Needed 30,000 times a year, this plate closes the rear of a servo motor and carries its floating rear bearing, 28 x 8 mm, which lies from 3.5 mm ahead of the housing's rear face to 4.5 mm behind it, takes 90 N radially and is pushed forward with 50 N by a wave washer, 2.4 mm high when free and pressed to 1.2 mm. It centres in the housing's 55 mm bore, and centres an encoder cover with a 51 mm bore, 3.2 mm deep, whose face lies 5.5 mm behind the same datum; four M3 tie screws pass at x 26.5, y 16 and its quarter turns, and the cover's four M3 screws hold at the mirrored places. An encoder ring sits 8.2 mm behind the datum on two M2 screws (45 and 225 degrees) and two 1.92 mm pegs (135 and 315), all at radius 18 mm, and a 10 mm magnet hub turns in the middle at up to about 115 °C.

Bearing, housing and encoder all centre on this one piece, so I die-cast it in A380 and turn its seats from both sides.

The bearing sits in a cup that reaches forward into the housing, which keeps the plate itself to 5.5 mm. Its seat is 28.02 mm across, so the outer ring can slide as the shaft grows warm. It is 9.2 mm deep: 8 for the bearing and 1.2 for the washer. The 22 mm hole behind it passes the hub and still leaves a 3 mm wide ledge for the washer.

Spigots of 54.97 mm in front and 50.97 mm behind centre the two neighbours. The web round the cup is only 2.5 mm thick, less than the encoder's screws and pegs need. Four bosses on its inner side thicken it to 6.6 mm there, so those holes stay blind.

The model, in FreeCAD:

```python
"""Rear shield."""

import FreeCAD as App
import Part
from FreeCAD import Vector
from math import cos, radians, sin, tan

FRAME = 60
FLANGE_T = 7
RELIEF, RELIEF_R, EDGE_R = 10, 4.8, 2  # the corners leave room for M5 mounting screws
HOUSING_L = 65
REAR_T = 5.5
REAR_Z = -FLANGE_T - HOUSING_L
STOCK = 0.4  # on cast faces that are machined
SCREW_OUT = 26.5
SCREW_SIDE = 16
M3_CLEAR = 3.4
TIES = [(SCREW_OUT, SCREW_SIDE), (-SCREW_SIDE, SCREW_OUT), (-SCREW_OUT, -SCREW_SIDE), (SCREW_SIDE, -SCREW_OUT)]
COVER_SCREWS = [(-x, y) for x, y in TIES]
BORE_D = 55
SPIGOT_PLAY = 0.03
REAR_SPIGOT = 3
COVER_BORE, COVER_SPIGOT, REAR_WEB = 51, 2.7, 2.5
REAR_BEARING, REAR_BEARING_Z = (12, 28, 8, 17.1), -76.5  # 6001
WAVE_T, REAR_HOLE = 1.2, 22
BEARING_FIT = 0.01
ENCODER_R = 18
BRACKET_PEG = 2
ENCODER_TAP = 4.4
ENCODER_BOSS_Z = -1.6
ENCODER_SCREWS = (45, 225)
ENCODER_PEGS = (135, 315)


def polar(r, angle):
    return r * cos(radians(angle)), r * sin(radians(angle))


def turned(point, angle):
    """A point (x, y, ...) turned about the origin."""
    c, s = polar(1, angle)
    return (point[0] * c - point[1] * s, point[0] * s + point[1] * c, *point[2:])


def slope(angle):
    return tan(radians(angle))


def outline(points):
    """A closed wire through points (x, y); a third number rounds that corner."""
    corners = []
    for i, point in enumerate(points):
        p = Vector(point[0], point[1], 0)
        if len(point) == 2:
            corners.append((p, None, p))
            continue
        radius = point[2]
        before, after = points[i - 1], points[(i + 1) % len(points)]
        a = (Vector(before[0], before[1], 0) - p).normalize()
        b = (Vector(after[0], after[1], 0) - p).normalize()
        half = a.getAngle(b) / 2
        middle = p + (a + b).normalize() * (radius / sin(half) - radius)
        corners.append((p + a * (radius / tan(half)), middle, p + b * (radius / tan(half))))
    edges = []
    for i, (start, middle, end) in enumerate(corners):
        if middle is not None:
            edges.append(Part.Arc(start, middle, end).toShape())
        edges.append(Part.LineSegment(end, corners[(i + 1) % len(corners)][0]).toShape())
    return Part.Wire(edges)


def section(points):
    """Half of a round piece's section, as (radius, z)."""
    wire = outline(points)
    wire.rotate(Vector(0, 0, 0), Vector(1, 0, 0), 90)
    return Part.Face(wire)


def revolved(face):
    return face.revolve(Vector(0, 0, 0), Vector(0, 0, 1), 360)


def body_points(inset=0):
    """The motor's outline: a square with relieved corners."""
    out, inner = FRAME / 2 - inset, FRAME / 2 - RELIEF - inset
    edge_r, relief_r = EDGE_R - inset, RELIEF_R + inset
    return [turned(p, 90 * k) for k in range(4) for p in ((out, inner, edge_r), (inner, inner, relief_r), (inner, out, edge_r))]


def drill_point(d, depth):
    """The section of a blind hole that goes up from z = 0 and ends in a 140 degree point."""
    return section([(0, 0), (d / 2, 0), (d / 2, depth), (0, depth + d / 2 * slope(20))])


def tapped_hole(d, pitch, thread, drilled):
    return revolved(drill_point(d - pitch, drilled)).fuse(Part.makeCylinder(d / 2, thread))


SPIGOT_R = (BORE_D - SPIGOT_PLAY) / 2
REAR_BACK = -REAR_T - COVER_SPIGOT
REAR_MOUTH = REAR_BEARING_Z + REAR_BEARING[2] - REAR_Z
REAR_FLOOR = REAR_BEARING_Z - WAVE_T - REAR_Z
COVER_SPIGOT_R = (COVER_BORE - SPIGOT_PLAY) / 2


def rear_shield_casting():
    """Its z = 0 is the face that meets the housing."""
    back, seat, floor = REAR_BACK - STOCK, REAR_BEARING[1] / 2, REAR_BACK + REAR_WEB
    height = REAR_T + 2 * STOCK
    top = outline(body_points())
    top.translate(Vector(0, 0, STOCK))
    bottom = outline(body_points(height * slope(1.9)))
    bottom.translate(Vector(0, 0, STOCK - height))
    casting = Part.makeLoft([top, bottom], True, True)
    casting = casting.cut(Part.makeCylinder(COVER_BORE / 2, 4 * REAR_T, Vector(0, 0, -2 * REAR_T)))
    ring = revolved(section([
        (seat - 0.25, REAR_MOUTH), (16, REAR_MOUTH), (16.55, floor, 1), (23.8, floor, 1), (24.4, REAR_SPIGOT),
        (BORE_D / 2 + 0.3, REAR_SPIGOT), (BORE_D / 2 + 0.5, STOCK), (BORE_D / 2 + 0.5, -REAR_T - STOCK), (COVER_BORE / 2 + 0.5, -REAR_T - STOCK),
        (COVER_BORE / 2 + 0.3, back), (REAR_HOLE / 2 - 0.65, back), (REAR_HOLE / 2 - 0.3, REAR_FLOOR + STOCK), (seat - 0.8, REAR_FLOOR + STOCK, 0.8)]))
    casting = casting.fuse(ring).removeSplitter()
    bosses = [Part.makeCone(2.9, 2.5, ENCODER_BOSS_Z - floor + 0.5, Vector(*polar(ENCODER_R, a), floor - 0.5))
              for a in ENCODER_SCREWS + ENCODER_PEGS]
    return casting.multiFuse(bosses).removeSplitter()


seat = REAR_BEARING[1] / 2 + BEARING_FIT
part = rear_shield_casting()
part = part.cut(revolved(section([
    (FRAME, 0), (SPIGOT_R, 0), (SPIGOT_R, REAR_SPIGOT - 0.4), (SPIGOT_R - 0.4, REAR_SPIGOT), (FRAME, REAR_SPIGOT)])))
part = part.cut(revolved(section([
    (0, REAR_MOUTH), (seat + 0.5, REAR_MOUTH), (seat, REAR_MOUTH - 0.5), (seat, REAR_FLOOR), (REAR_HOLE / 2, REAR_FLOOR), (REAR_HOLE / 2, REAR_BACK),
    (COVER_SPIGOT_R - 0.3, REAR_BACK), (COVER_SPIGOT_R, REAR_BACK + 0.3), (COVER_SPIGOT_R, -REAR_T),
    (FRAME, -REAR_T), (FRAME, -FRAME), (0, -FRAME)])))

holes = [Part.makeCylinder(M3_CLEAR / 2, 4 * REAR_T, Vector(x, y, -2 * REAR_T)) for x, y in TIES]
holes += [Part.makeCylinder(1.5, 4 * REAR_T, Vector(x, y, -2 * REAR_T)) for x, y in COVER_SCREWS]
for angle in ENCODER_SCREWS:
    holes.append(tapped_hole(2, 0.4, ENCODER_TAP, ENCODER_TAP + 0.7).translated(Vector(*polar(ENCODER_R, angle), REAR_BACK)))
for angle in ENCODER_PEGS:
    holes.append(revolved(drill_point(BRACKET_PEG, 2.5)).translated(Vector(*polar(ENCODER_R, angle), REAR_BACK)))
for hole in holes:
    part = part.cut(hole)

result = part.removeSplitter()
Part.show(result)
```
